Three phase leads of 3.6 mm and two sensor leads of 1.6 mm have to pass a spinning brake armature, 118 mm across, inside a servo motor, and the sensor's pair must stay apart from the phases. Distances run rearward from the top of two bosses on the winding's ring carrier, which have 3 mm holes, 6.5 mm deep, at (±13, -78.3) from the shaft axis: the brake fills a 60 mm radius from 14 to 61 mm, the surrounding wall lies at 83 mm radius up to 18 mm and at 88 mm beyond, and at 62 to 66 mm a bearing wall has a 34.8 × 16.2 mm window centred 73.5 mm below the axis. Beyond it two headers, 19 × 11 and 9 × 11 mm and both 14 mm long, must be held for plugging from the rear; the air is shut in between the case, near 105 °C, and the winding, near 125 °C, and 4,000 are made a year.

The leads need a closed way, not clips, since a loose loop would touch the armature. One moulding in PBT-GF30 V0 does it; between 105 and 125 °C, off the winding, this flame-retardant grade is enough, as it is commonly rated near 130 °C for long service.

- **Two ways:** a wall divides phases from sensor. Leads enter through a 2 mm floor, the phases by three 4.2 mm holes.
- **Headers:** each way ends in a seat 8 mm deep, with 0.3 mm of play at the mouth and under 0.1 mm at the bottom. Glue holds the headers there when a plug is pulled. The walls are thinnest there, at least 1.3 mm.
- **Outside:** 32.8 × 14.2 mm at the rear end, so it passes the window with 1 mm all round. It grows toward the floor by 0.5° of draft and still clears the brake by 6 mm.
- **Feet:** two posts 25 mm long, joined by a web against bending, end in tapered pegs that are glued into the carrier's holes.

The duct is 43 mm long and stands 2 mm out of the bearing wall. Its floor lies at 25 mm but the brake begins at 14 mm, so for 11 mm beside the armature the duct alone would leave the leads loose. Before the rotor goes in, their slack is therefore drawn up into the duct and the leads are tied against the web with thin lacing cord round both posts. The cord is hitched round each lead, in line with its opening in the floor, so that the sensor's pair stays apart from the phases; a plain loop would bear on the 3.6 mm phase leads and could leave a 1.6 mm sensor lead slack. The knot faces the shaft, as the posts clear the surrounding wall by only 1.3 mm. Winding resin then sets the cord; alone it would not hold the sensor's leads, as it does not stick to their PTFE. The model does not show the cord.

CAD program (build123d, mm):

```python
"""Lead duct. Two closed ways, for the phases and for the sensor, keep the leads from the brake's armature and end in the seats of their headers.

z counts rearward from the underside of the floor, 25 behind the tops of the carrier's bosses, and y from the duct's middle, 73.5 below the shaft axis.
DUCT_END and the names that end in _AT are distances behind the motor's flange face; DUCT_Y and POST count from the shaft axis.
"""

from math import radians, tan
from build123d import *

STACK_L = 105
STACK_AT = 45.5
STACK_END = STACK_AT + STACK_L
PEG_D = 3
CAP_H = 16
CARRIER_AT = STACK_END + CAP_H
CARRIER_H = 8.5
CARRIER_T = 2
PHASE_LEAD_D = 3.6
SENSOR_LEAD_D = 1.6
DUCT_AT, DUCT_END, DUCT_Y, DUCT_WALL, DUCT_DRAFT = 200, 243, -73.5, 1.6, 0.5
POST, POST_D, POST_PEG_L = (13, -78.3), 5, 6
HEADER_H = 11
HEADER_SEAT = 8
POWER_HEADER_W = 19
SENSOR_HEADER_W = 9
POWER_PITCH = 5.7
SMALL_PITCH = 2.5
LOW = (Align.CENTER, Align.CENTER, Align.MIN)
HIGH = (Align.CENTER, Align.CENTER, Align.MAX)


def lean(depth, angle):
    return depth * tan(radians(angle))


DUCT_L = DUCT_END - DUCT_AT
DUCT_W, DUCT_H = POWER_HEADER_W + SENSOR_HEADER_W + 3 * DUCT_WALL, HEADER_H + 2 * DUCT_WALL
POSTS = [(side * POST[0], POST[1]) for side in (1, -1)]
POWER_X, SENSOR_X = -(SENSOR_HEADER_W + DUCT_WALL) / 2, (POWER_HEADER_W + DUCT_WALL) / 2
POWER_POLES = [POWER_X + POWER_PITCH * k for k in (-1, 0, 1)]
POST_L = DUCT_AT - CARRIER_AT - CARRIER_H

grown, posts = 2 * lean(DUCT_L, DUCT_DRAFT), [(x, y - DUCT_Y) for x, y in POSTS]
with BuildPart() as duct:
    with BuildSketch():
        RectangleRounded(DUCT_W + grown, DUCT_H + grown, 2)
    extrude(amount=DUCT_L, taper=DUCT_DRAFT)
    for x, width in ((POWER_X, POWER_HEADER_W), (SENSOR_X, SENSOR_HEADER_W)):
        with BuildSketch(Plane.XY.offset(DUCT_L)):
            with Locations((x, 0)):
                RectangleRounded(width + 0.3, HEADER_H + 0.3, 0.8)
        extrude(amount=-HEADER_SEAT, taper=0.8, mode=Mode.SUBTRACT)
        with BuildSketch(Plane.XY.offset(DUCT_L - HEADER_SEAT)):
            with Locations((x, 0)):
                RectangleRounded(width - 1, HEADER_H - 1, 1)
        extrude(amount=HEADER_SEAT + CARRIER_T - DUCT_L, taper=DUCT_DRAFT + 0.1, mode=Mode.SUBTRACT)
    with Locations([(x, 0) for x in POWER_POLES]):
        Cylinder(PHASE_LEAD_D / 2 + 0.3, CARRIER_T, align=LOW, mode=Mode.SUBTRACT)
    with BuildSketch():
        with Locations((SENSOR_X, 0)):
            SlotCenterToCenter(SMALL_PITCH, SENSOR_LEAD_D + 0.8)
    extrude(amount=CARRIER_T, mode=Mode.SUBTRACT)
    # Two posts with a web between them, and their pegs; lacing cord round both posts ties the leads against the web
    with BuildSketch():
        with Locations(posts):
            Circle(POST_D / 2 - 0.1)
        with Locations((0, posts[0][1])):
            Rectangle(2 * POST[0], 2.4)
    extrude(amount=-POST_L, taper=DUCT_DRAFT + 0.1)
    with Locations([(x, y, -POST_L) for x, y in posts]):
        Cone(PEG_D / 2 - 0.4, PEG_D / 2, POST_PEG_L, align=HIGH)

result = duct.part
```
